- One sheet of a servo motor's stator stack. It carries the flux of twelve coils, one round each tooth, facing a ten-pole rotor.
- The stack is shrunk into an aluminium frame bored 158.0 mm, which is heated to 160 °C for this. It has to stay tight when everything is 100 K warmer.
- The rotor is 104.6 mm across its magnet band and 105 mm across its end plates, and turns at up to 3,000 rpm.
- Each coil has 21 turns of two 1.5 mm wires, laid by a nozzle that must reach both sides of the tooth.
- End insulators locate by 2.9 mm pegs, one on each tooth's centreline, 73 mm from the axis.
- 1,250,000 a year.

Ten poles at 3,000 rpm reverse the field at 250 Hz, so the sheet is thin: 0.5 mm electrical steel, stamped in a progressive die.

The 106 mm bore leaves 0.7 mm to the band. Teeth are 15 mm wide with 3.5 mm slot mouths, too narrow for a nozzle with two 1.5 mm wires. So the yoke is cut behind every slot. Eleven cuts end in a small slot near the rim and leave a 0.5 mm bridge, a hinge on which the stack opens into a row. The twelfth goes right through, with a V-shaped kink 1 mm high that keys the closed ring.

The outside is 158.28 mm. At 100 K warmer the aluminium outgrows the steel by 0.18 mm and 0.10 remains. At 160 °C the frame opens by about 0.5 mm, so the stack drops in.

Rim notches let the winder grip each tooth; one more marks the closing joint. The peg holes are 3 mm.

The model, in CadQuery:

```python
"""Stator lamination. Twelve teeth, parted in the yoke. Eleven bridges at the rim, 0.5 wide, are the hinges at which the stack is opened for winding."""

import math
import cadquery as cq

STATOR_D = 158
STATOR_BORE = 106
LAMINATION_T = 0.5
STATOR_FIT = 0.28  # shrunk in at 160 C; a hot frame gives up 0.18 of it
TEETH, TOOTH_W, TIP_X, YOKE_X, SLOT_MOUTH, SLOT_CORNER = 12, 15, 55, 70, 3.5, 0.5
PEG_X, PEG_D, GRIP_NOTCH = 73, 3, 3
HINGE_R, HINGE_SLOT, JOINT_KEY, CUT_W = 78.35, (3.2, 0.5), (75, 3, 1), 0.02  # a sheared joint has no gap; it is drawn this wide


def polar(r, degrees):
    return r * math.cos(math.radians(degrees)), r * math.sin(math.radians(degrees))


def turned(point, degrees):
    c, s = polar(1, degrees)
    return point[0] * c - point[1] * s, point[0] * s + point[1] * c


SLOT_PITCH = 360 / TEETH
TOOTH_ANGLES = [k * SLOT_PITCH for k in range(TEETH)]
JOINT_ANGLES = [angle + SLOT_PITCH / 2 for angle in TOOTH_ANGLES]


def slot_outline():
    """The slot between two teeth, on +x."""
    half, mouth = SLOT_PITCH / 2, SLOT_MOUTH / 2
    shoulder = (TIP_X - mouth * math.sin(math.radians(half))) / math.cos(math.radians(half))
    side = [
        (STATOR_BORE / 2 - 2, -mouth),
        (shoulder, -mouth),
        turned((TIP_X, TOOTH_W / 2), -half),
        turned((YOKE_X, TOOTH_W / 2), -half),
    ]
    return [*side, (YOKE_X / math.cos(math.radians(half)), 0), *[(x, -y) for x, y in side[::-1]]]


def joint_cut(closing):
    """The line along which the yoke is sheared behind a slot on +x: out to the hinge's slot, or, with a key, right through."""
    start, (r, width, rise) = (YOKE_X, 0), JOINT_KEY
    return [start, (r - width / 2, 0), (r, rise), (r + width / 2, 0), (STATOR_D / 2, 0)] if closing else [start, (HINGE_R, 0)]


RIM_NOTCHES = [polar(STATOR_D / 2, angle) for angle in TOOTH_ANGLES + JOINT_ANGLES[-1:]]

slot = (
    cq.Workplane("XY")
    .polyline(slot_outline())
    .close()
    .extrude(LAMINATION_T)
    .edges("|Z")
    .filter(lambda e: abs(e.Center().y) > SLOT_MOUTH)
    .fillet(SLOT_CORNER)
)

lamination = (
    cq.Workplane("XY")
    .circle((STATOR_D + STATOR_FIT) / 2)
    .circle(STATOR_BORE / 2)
    .extrude(LAMINATION_T)
)
for angle in JOINT_ANGLES:
    lamination = lamination.cut(slot.rotate((0, 0, 0), (0, 0, 1), angle))

lamination = (
    lamination
    .polarArray(PEG_X, 0, 360, TEETH)
    .circle(PEG_D / 2)
    .cutBlind(LAMINATION_T)
    # the winder holds each tooth by its notch; one more marks the closing joint
    .pushPoints(RIM_NOTCHES)
    .circle(GRIP_NOTCH / 2)
    .cutBlind(LAMINATION_T)
    .polarArray(HINGE_R, SLOT_PITCH / 2, SLOT_PITCH, TEETH - 1, fill=False)
    .slot2D(*HINGE_SLOT, angle=90)
    .cutBlind(LAMINATION_T)
)

for angle in JOINT_ANGLES:
    line = joint_cut(angle == JOINT_ANGLES[-1])
    sides = [(x, y - CUT_W / 2) for x, y in line] + [(x, y + CUT_W / 2) for x, y in line[::-1]]
    joint = cq.Workplane("XY").polyline(sides).close().extrude(LAMINATION_T)
    lamination = lamination.cut(joint.rotate((0, 0, 0), (0, 0, 1), angle))

result = lamination
```
